A luggage cart's rear castor sits on a lever, which passes part of its load forward to the drive wheel. Design that lever. Datum: pin axis at the middle of its fixed pivot block; x outboard, y rearward, z up.

- The block with its bush flanges is 36 wide along the pin and 25 deep, and is bolted to the frame on its front. The pin is 12 mm.
- Castor: mounting face z = −10, swivel at (−78.75, 42), plate 67 × 77, four M8 screws at 51.5 × 61.5 from below.
- At (36.25, −137) a pad with a 7.7 × 8 stem hangs from the lever's underside, z = −10, and presses on the drive's heel.
- Castor load: up to 890 N at 18 mm behind the pin, 850 N at 66 mm. Swing 3.8° each way.
- Clear of: a rail inboard of x = 15 ahead of the block, the drive's own block, which stands up to z = 0 ahead of y = −150, a wheel at x = 68, the deck at z = 20, and a skirt at radius 326 about (−203.75, −180).
- Both sides of the cart; 120 a year.

One flat plate can be castor mount, fork and lever at once, and turned over it serves the other side. That asks for the pin at mid-thickness: 20 mm plate with its underside at −10. I have 6061-T6 laser cut, then mill the slot and ream both ears in one pass, so that they share an axis.

The slot is 36.5 mm wide, 0.25 mm clear of each bush flange, and open to the front, where the block is bolted on. The outer ear is 30 mm wide because it alone carries the lever; the inner one is 14. The lever runs forward between rail and wheel, and narrows to 24.5 mm at the pad's 8 mm hole.

The weakest section lies behind the pin, from the slot's outer corner to the edge cut for the skirt, where 25 mm of plate remains. 850 N at 66 mm makes 56 N m at the pin, and so 410 N at the pad. As the castor stands 79 mm inboard, the pin also pushes the outer ear up with 350 N. Together they bend that section with 60 N m and twist it with 44 N m: 36 MPa and 20 MPa in shear, or 50 MPa combined, against a yield of 240 MPa. At the pin hole, where 4 mm remains above and below, the outer ear sees 36 MPa. The castor's pad has four M8 threads through the full thickness, and the outer corner is cut to a 320 mm radius to stay inside the skirt.

CAD program (OpenSCAD, mm):

```openscad
// Rear rocker, drawn for the left side. Its lever runs forward beside the rail, to the drive's heel.
//
// The origin is the cart's middle in plan, at the plate's underside; the pin's middle lies at (203.75, 180, 10).

$fn = 96;
eps = 0.01;

LEAD_IN = 0.5;
CORNER_R = 3;
CASTOR_X = 125;
CASTOR_Y = 222;
RAIL_T = 10;
RAIL_TO = 167.5;
PIVOT_BLOCK = [30, 25];  // the fixed block's width along the pin and its depth
PIVOT_SCREW_X = 10;      // its screws into the rail's end lie this far outboard of its middle
CASTOR_HOLES = [51.5, 61.5];
CARRIER = [72, 82];      // the pad over the castor
CARRIER_T = 20;          // the plate's thickness
// the fork round the pivot block
FORK_DEPTH = 17;         // the slot beyond the pin
FORK_R = 5;              // and its corners
EAR_IN = 14;             // the ears' widths
EAR_OUT = 30;
EAR_END = 11;            // and ends
EAR_NOTCH = 6.5;         // a notch for the pin's clip
ROCKER_R = 320;
HEEL_AT = [240, 43];
HEEL_STEM_D = 8;
LEVER_TIP = [24, 10];
PIN_D = 12;
BUSH_FLANGE = 3;
END_PLAY = 0.25;
FORK_W = PIVOT_BLOCK[0] + 2 * (BUSH_FLANGE + END_PLAY);
BLOCK_X = 170;
BLOCK_WALL = 10;
BLOCK_GAP = 42;
NOSE_X = BLOCK_X + BLOCK_WALL + BLOCK_GAP;
RAIL_X = NOSE_X - (FORK_W - PIVOT_BLOCK[0] + RAIL_T) / 2;
REAR_PIVOT = [RAIL_X - PIVOT_SCREW_X, RAIL_TO + PIVOT_BLOCK[1] / 2];
SIDES = [1, -1];

// Along the pin: the outsides of the inner and the outer ear.
inner = REAR_PIVOT[0] - FORK_W / 2 - EAR_IN;
outer = REAR_PIVOT[0] + FORK_W / 2 + EAR_OUT;

y = REAR_PIVOT[1];
near = CASTOR_Y - CARRIER[1] / 2;
far = CASTOR_Y + CARRIER[1] / 2;
toe = CASTOR_X - CARRIER[0] / 2;

tip = HEEL_AT[1] - LEVER_TIP[1];
lever = [
    [HEEL_AT[0] + LEVER_TIP[0] / 2, tip],
    [HEEL_AT[0] - LEVER_TIP[0] / 2, tip],
    [NOSE_X - 1, y - EAR_END]
];

function grid(centre, size) =
    [for (i = SIDES, j = SIDES) [centre[0] + i * size[0] / 2, centre[1] + j * size[1] / 2]];

// Round holes, as a sketch to subtract.
module holes(places, diameter) {
    for (p = places) translate(p) circle(d = diameter);
}

// Rounds inner corners, then outer ones.
module rounded(r) {
    offset(r = r) offset(delta = -r)
        offset(r = -r) offset(delta = r)
            children();
}

module outline() {
    rounded(CORNER_R)
        intersection() {
            polygon(concat(lever, [
                [inner, y - EAR_END],
                [inner, y + EAR_END],
                [inner - EAR_NOTCH, y + EAR_END],
                [inner - EAR_IN, near],
                [toe, near],
                [toe, far],
                [outer, far]
            ]));
            circle(r = ROCKER_R, $fn = 720);
        }
    // the lever, with square corners at its tip
    polygon(concat(lever, [[outer, y - EAR_END]]));
}

// The slot round the pivot block, open towards the lever.
module fork() {
    translate(REAR_PIVOT)
        offset(r = FORK_R) offset(delta = -FORK_R)
            square([FORK_W, 2 * FORK_DEPTH], center = true);
    translate([REAR_PIVOT[0], y - FORK_DEPTH])
        square([FORK_W, 2 * FORK_DEPTH], center = true);
}

// Both ears are reamed in one pass, from the outer one.
module pin_hole() {
    translate([inner - eps, y, CARRIER_T / 2]) rotate([0, 90, 0])
        cylinder(h = outer - inner + 2 * eps, d = PIN_D);  // H7
    translate([outer - LEAD_IN, y, CARRIER_T / 2]) rotate([0, 90, 0])
        cylinder(h = LEAD_IN + eps, r1 = PIN_D / 2, r2 = PIN_D / 2 + LEAD_IN + eps);
}

// A plate with a castor at one end and a lever at the other, forked round its pivot block.
difference() {
    linear_extrude(CARRIER_T)
        difference() {
            outline();
            fork();
            holes(grid([CASTOR_X, CASTOR_Y], CASTOR_HOLES), 8);  // M8
            holes([HEEL_AT], HEEL_STEM_D);
        }
    pin_hole();
}
```
